- Joins the rod of a lifting actuator to a tow pin that stands beside it, 52 away, axes parallel and upright.
- Heights are from the cross eye in the rod.
- Rod: 20 diameter, ending 10 below the eye; an M6 × 40 bolt and lock nut pass through the eye.
- Pin: its 14 stem slides through this part. A 22.5 spring on the stem presses down on it at +10. A 44 disc, 5 thick, clamped to the stem by a nut below, bears against it from underneath at +2.
- The spring lets the pin lag behind when it is blocked; the disc pulls the pin down.
- Force: 200 N from the actuator, either way. Stroke 50 mm.
- 200 are needed a year, two in each vehicle.

The load is small but sits 52 mm off the rod, so the part needs a deep grip on the rod and only a thin end at the pin. I mill it from 6061 aluminium, 84 × 30 × 20.

At the rod it keeps the full 20 mm, with a 20.1 bore and a 6.1 cross hole. The 30 mm width leaves the M6 × 40 bolt enough thread for its lock nut.

At the pin it thins to an 8 mm tongue, which fills the space between disc and spring. The step stands 24 from the pin's axis, 2 mm clear of the disc's rim. Bending there is 200 × 24 = 4.8 N m on a 30 × 8 section: 15 MPa.

The stem hole is 14.5, so the pin slides without binding; its bushes guide it, not this part. The step is open at both sides, so the cutter runs straight through.

CAD program (build123d, mm):

```python
"""Pin link. Joins the actuator's rod to the pin. The origin lies on the pin's axis, level with the rod's eye."""

from build123d import *

ACTUATOR_Y = 52
EYE_HOLE, STEM_HOLE, ROD_HOLE = 6.1, 14.5, 20.1
LINK_W, LINK_Y, LINK_H, LINK_R, LINK_TONGUE, LINK_STEP = 30, (-16, 68), 20, 5, 8, 24


def at_z(z):
    return Plane.XY.offset(z)


def outline(plane, corners):
    """A sketch through the corners (u, v), or (u, v, radius) where they are rounded."""
    area = sum(a[0] * b[1] - a[1] * b[0] for a, b in zip(corners, corners[1:] + corners[:1]))
    with BuildSketch(plane) as sketch:
        Polygon(*[p[:2] for p in (corners if area > 0 else corners[::-1])], align=None)
        for u, v, radius in [p for p in corners if len(p) > 2]:
            fillet(sketch.vertices().sort_by_distance((u, v, 0))[0], radius)
    return sketch.sketch


def block(x, y, z, mode=Mode.ADD):
    """A box between two values on each axis."""
    with Locations([(sum(x) / 2, sum(y) / 2, sum(z) / 2)]):
        Box(abs(x[1] - x[0]), abs(y[1] - y[0]), abs(z[1] - z[0]), mode=mode)


def drill(plane, places, diameter, depth=20):
    """Holes that reach the depth to both sides of a plane."""
    with Locations(plane), Locations(*places):
        Hole(diameter / 2, depth)


def slab(plane, width, height, radius, thickness, middle=(0, 0), mode=Mode.ADD):
    """A plate with rounded corners that stands on a plane."""
    with BuildSketch(plane) as sketch:
        with Locations(middle):
            RectangleRounded(width, height, radius)
    extrude(sketch.sketch, thickness, mode=mode)


def turned(profile, axis=Axis.Z, mode=Mode.ADD):
    """A body of revolution from corners (diameter, place along the axis), or (diameter, place, radius)."""
    way = axis.direction
    across = Vector(1, 0, 0) if abs(way.X) < 0.5 else Vector(0, 1, 0)
    plane = Plane(axis.position, x_dir=across, z_dir=across.cross(way))
    revolve(outline(plane, [(p[0] / 2, *p[1:]) for p in profile]), axis, mode=mode)


def lead_ins(axis, diameter, ends, size):
    """Cuts a through bore, with a chamfer at both mouths."""
    a, b = ends
    turned([(0, a), (diameter + 2 * size, a), (diameter, a + size), (diameter, b - size), (diameter + 2 * size, b), (0, b)], axis, Mode.SUBTRACT)


top = LINK_H / 2
with BuildPart() as link:
    slab(at_z(-top), LINK_W, LINK_Y[1] - LINK_Y[0], LINK_R, LINK_H, (0, sum(LINK_Y) / 2))
    block((-LINK_W, LINK_W), (LINK_Y[0], LINK_STEP), (-top, top - LINK_TONGUE), Mode.SUBTRACT)
    drill(Plane.XY, [(0, 0)], STEM_HOLE)
    lead_ins(Axis((0, ACTUATOR_Y, 0), (0, 0, 1)), ROD_HOLE, (-top, top), 0.5)
    drill(Plane.YZ, [(ACTUATOR_Y, 0)], EYE_HOLE)

result = link.part
```
